The lid closes the hull of a small robot that runs on water. It comes off at the poolside for each battery change.

Places are x aft of the bow's top and y from the centre plane.
- Hull: 103 mm long and 59 wide over its sides. Its rim is arched across the hull to a radius of 195.
- Seal: a soft foam gasket, 1 mm thick, lies on the rim and is to be squeezed to 0.65. It presses back with about 20 kPa.
- Fixing points: M1.6 threaded inserts, whose tops stand 0.65 above the rim, at x 4, 54 and 97.5 with y ±26.6, and on the centre line at x 3.2 and 100.
- An antenna passes through at x 18, y -10, in a grommet made for a 3 mm hole in 0.8 mm sheet.
- A 7 mm membrane vent sits underneath at x 18, y 10, and needs an opening of 2 mm.
- Every gram counts. Ten a year.

The lid has to press evenly on soft foam between screws up to 50 mm apart, and weigh little. I choose 0.8 mm polycarbonate sheet, which also suits the grommet. It is laser cut flat and bent hot, so ten a year need only a simple form.

The underside follows a radius of 195.65, so it rests on the inserts and leaves the gasket its 0.65 mm. The screws can't crush the foam further.

Flat edges would lift between the screws. Both long edges are therefore folded down, to about 2.5 mm deep outside. The folds stand 59.2 apart inside, which clears the 59 mm hull by 0.1 a side and also centres the lid. The ends have no fold and rely on the screw in the middle of each.

Screw holes are 1.8 mm, square to the arch. The antenna's hole is 3 mm and the vent's 2 mm.

CAD program (build123d, mm):

```python
"""Lid."""

from math import asin, degrees, sqrt
from build123d import *

LEFT, RIGHT = -1, 1
SIDES = (LEFT, RIGHT)
FILM = 0.3
FLOAT = 0.1
M16_CLEAR = 1.8
HULL_L, HULL_W, RIM_Z = 103, 59, 47.6
HULL_OUT = HULL_W / 2
WALL_IN = HULL_OUT - FILM
ARCH_R = 195
ARCH_Z = RIM_Z - sqrt(ARCH_R**2 - WALL_IN**2)
LID_T = 0.8
GASKET_GAP = 0.65
LID_R, LID_IN, LID_FOOT, LID_FOLD_R = ARCH_R + GASKET_GAP, HULL_OUT + FLOAT, 46.4, LID_T
SIDE_SCREWS = [(x, side * 26.6) for x in (4, 54, 97.5) for side in SIDES]
LID_SCREWS = SIDE_SCREWS + [(x, 0) for x in (3.2, 100)]
GROMMET_HOLE = 3
BREATHER_AT = (18, 10)
BREATHER_HOLE = 2
ANTENNA_AT = (18, -10)


def on_arch(x, y, lift=0):
    """Square to the lid, so far above the rim."""
    return Pos(x, 0, ARCH_Z) * Rot(X=-degrees(asin(y / ARCH_R))) * Pos(Z=ARCH_R + lift)


with BuildPart() as lid:
    for grown, mode in ((LID_T, Mode.ADD), (0, Mode.SUBTRACT)):
        with BuildSketch(Plane.YZ) as section:
            with Locations((0, LID_FOOT)):
                Rectangle(2 * (LID_IN + grown), HULL_W, align=(Align.CENTER, Align.MIN))
            with Locations(Pos(0, ARCH_Z) * Rot(Z=-90)):
                Circle(LID_R + grown, mode=Mode.INTERSECT)
            fillet(section.vertices().group_by(Axis.Y)[-1], LID_FOLD_R + grown)
        extrude(amount=HULL_L, mode=mode)
    for d, places in ((M16_CLEAR, LID_SCREWS), (GROMMET_HOLE, [ANTENNA_AT]), (BREATHER_HOLE, [BREATHER_AT])):
        with Locations(*[on_arch(x, y, GASKET_GAP) for x, y in places]):
            Cylinder(d / 2, 3 * LID_T, mode=Mode.SUBTRACT)

result = lid.part
```
